A parcel robot has a cargo bay along each side. This part makes a second level in one bay.

Positions: x outward from the vehicle's middle, y from the bay's middle, heights from the loading surface.

- Divider: upright sheet with its face at x = 0.4; M5 holes at y = 0 and ±500, 15 below the surface.
- End walls: inner faces at y = ±737; M5 holes at x = 160 and 300, 15 below.
- Front edge: a tube 20 × 40 and 1,260 long is joined to it, from x = 325 outward, flush with the surface. It carries two door locks.
- The locks' screws go in from the bay side at y = ±397 and ±463, 22 below; their heads need 12 mm openings.
- Load: 250 N of parcels, spread.
- No sharp edge toward hands.
- 600 a year.

All four sides have something to be fixed to, so all four edges are folded down. The flanges take the screws, stiffen the sheet and turn the raw edges away from the parcels on it. But hands that reach into the level below pass right under those edges, and left square they would miss the need for no sharp edge. So all edges of the blank, holes included, are rounded to 0.5 mm on both faces before it is folded; of the sheet's 1.2 mm, 0.2 stays flat. The model shows this along the flanges and at the holes. The flanges' short ends at the corners are drawn square, but get the same rounding with the rest of the blank.

I cut it from 1.2 mm 5052 aluminium, which folds to a radius of its own thickness. Back and ends turn down 24 mm, enough for an M5 screw 15 below the surface. The front lip is 40 deep, to match the tube that is welded to it. At the corners the flanges stop 3.6 mm short, so the bends don't collide.

Between divider and front tube the sheet spans 325 mm. Under 250 N its stress is about 29 MPa. It would sag some 7 mm if the edges were free to tilt. The flanges and tube hold them, so I expect less, and parcels don't mind.

The lip has four 12 mm holes through which the heads of the lock screws pass; they bear on the tube's far wall.

The model, in CadQuery:

```python
"""Shelf. The left one; its top lies on z = 0."""

import cadquery as cq

CLEAR = {3: 3.4, 4: 4.5, 5: 5.5, 6: 6.6, 8: 9, 10: 10.2}  # clearance holes, by thread size
FRAME_Y = 737
DIVIDER_T = 0.8
SHELF_T = 1.2
EDGE_R = 0.5  # on all edges of the blank, before folding; not drawn at the flanges' short ends
FLANGE = 24
SHELF_X = 325
SHELF_Z = 870
SHELF_LIP = 40
SHELF_END_SCREWS = (160, 300)
LOCK_Z = 848
SPINE_SCREWS = (-500, 0, 500)
ARM_L = 220
ARM_PIVOT = (335, 650)
LOCK_Y = ARM_PIVOT[1] - ARM_L
LATCH_SCREW = 33
SIDES = (1, -1)


def folded(plane, start, end, low, high, low_flange, high_flange, t):
    """A sheet with its top on z = 0 and a flange down at either side. Its raw edges are rounded."""
    section = [
        (high, -high_flange),
        (high, 0),
        (low, 0),
        (low, -low_flange),
        (low + t, -low_flange),
        (low + t, -t),
        (high - t, -t),
        (high - t, -high_flange),
    ]
    sheet = cq.Workplane(plane).workplane(offset=start)
    along = cq.selectors.ParallelDirSelector(sheet.plane.zDir)
    return (
        sheet.polyline(section).close().extrude(end - start)
        .edges(along).filter(lambda e: e.Center().z < -FLANGE / 2).fillet(EDGE_R)
        .edges(along).edges(">>Z[-2]").fillet(t)  # inside of the bends
        .edges(along).edges(">>Z").fillet(2 * t)  # outside of the bends
    )


SHELF_SCREW_Z, LOCK_SCREWS = SHELF_Z - 15, [end * LOCK_Y + side * LATCH_SCREW for end in SIDES for side in SIDES]

back, relief, screw_z = DIVIDER_T / 2, 3 * SHELF_T, SHELF_SCREW_Z - SHELF_Z

shelf = folded("XZ", relief - FRAME_Y, FRAME_Y - relief, back, SHELF_X, FLANGE, SHELF_LIP, SHELF_T).union(
    folded("YZ", back + relief, SHELF_X - relief, -FRAME_Y, FRAME_Y, FLANGE, FLANGE, SHELF_T)
)

spine_holes = (
    cq.Workplane("YZ")
    .pushPoints([(y, screw_z) for y in SPINE_SCREWS])
    .circle(CLEAR[5] / 2)
    .extrude(3)
)
end_holes = (
    cq.Workplane("XZ")
    .pushPoints([(x, screw_z) for x in SHELF_END_SCREWS])
    .circle(CLEAR[5] / 2)
    .extrude(FRAME_Y, both=True)
)
lock_holes = (
    cq.Workplane("YZ", origin=(SHELF_X, 0, 0))
    .pushPoints([(y, LOCK_Z - SHELF_Z) for y in LOCK_SCREWS])
    .circle(12 / 2)
    .extrude(-3)
)

shelf = shelf.cut(spine_holes).cut(end_holes).cut(lock_holes)
shelf = shelf.edges().filter(lambda e: e.IsClosed()).fillet(EDGE_R)  # the rims of all holes

result = shelf
```
